As the ball screw turns, it tries to take the piston with it. We need a small sliding piece that stops this; two work together on opposite sides of each piston.

From the cylinder's axis: the barrel's bore has a radius of 31.5 mm, and its hard-anodised keyways are 10 mm wide with the floor at radius 33.2. The aluminium piston has a radius of 31 mm and can be cut down to radius 27. Between the grooves for its guide strips there are 24.4 mm along the axis.

The torque is 3.5 N m at rated thrust and about 10.6 N m at peak. The piece slides at up to 125 mm/s for thousands of hours, in grease, and has to be replaceable. Yearly need: 600.

A greased slide on hard anodising suits phosphor bronze, which wears before the barrel does. The key is milled from flat bar.

It is 22 mm long, which fits between the strip grooves, and 9.8 mm wide, so it runs in the keyway with 0.2 mm of play. It is 6 mm high: 4 mm sit in the piston, and the top stays 0.2 mm off the keyway's floor. The corners are rounded to 2.5 mm so that a milling cutter can make the matching pocket.

Measured along z, the keyway's edge lies 31.1 mm from the cylinder's axis, which leaves a flank of 17 x 1.9 mm on each key. At 3.5 N m the two share 3.5/0.032 = 109 N, about 1.7 MPa; at peak it is about 5 MPa.

One M3 screw holds the key. Its head lies in a 3.4 mm deep counterbore, 0.4 mm below the top, so it cannot scrape the barrel.

The part in CadQuery (millimetres):

```python
"""Guide key. Its underside is at z = 0, which lies 27 mm from the cylinder's axis; z points outward, and y runs parallel to that axis."""

import cadquery as cq

CLEAR = {3: 3.4, 4: 4.5, 5: 5.5, 6: 6.6, 8: 9, 10: 11, 12: 14, 14: 15}
COUNTERBORE = {3: (6, 3.4), 6: (11, 6.5), 8: (14, 8.4)}  # for ISO 4762
KEYWAY_W, KEYWAY_TO = 10, 33.2  # two, on the sides that bear no side load
KEY_L = 22
KEY_FLOOR = 27
KEY_R = 2.5
KEY_PLAY = 0.2

KEY_W, KEY_H = KEYWAY_W - KEY_PLAY, KEYWAY_TO - KEY_FLOOR - KEY_PLAY

result = (
    cq.Workplane("XY")
    .rect(KEY_W, KEY_L)
    .extrude(KEY_H)
    .edges("|Z")
    .fillet(KEY_R)
    .faces(">Z")
    .workplane(origin=(0, 0, KEY_H))
    .cboreHole(CLEAR[3], *COUNTERBORE[3])
)
```
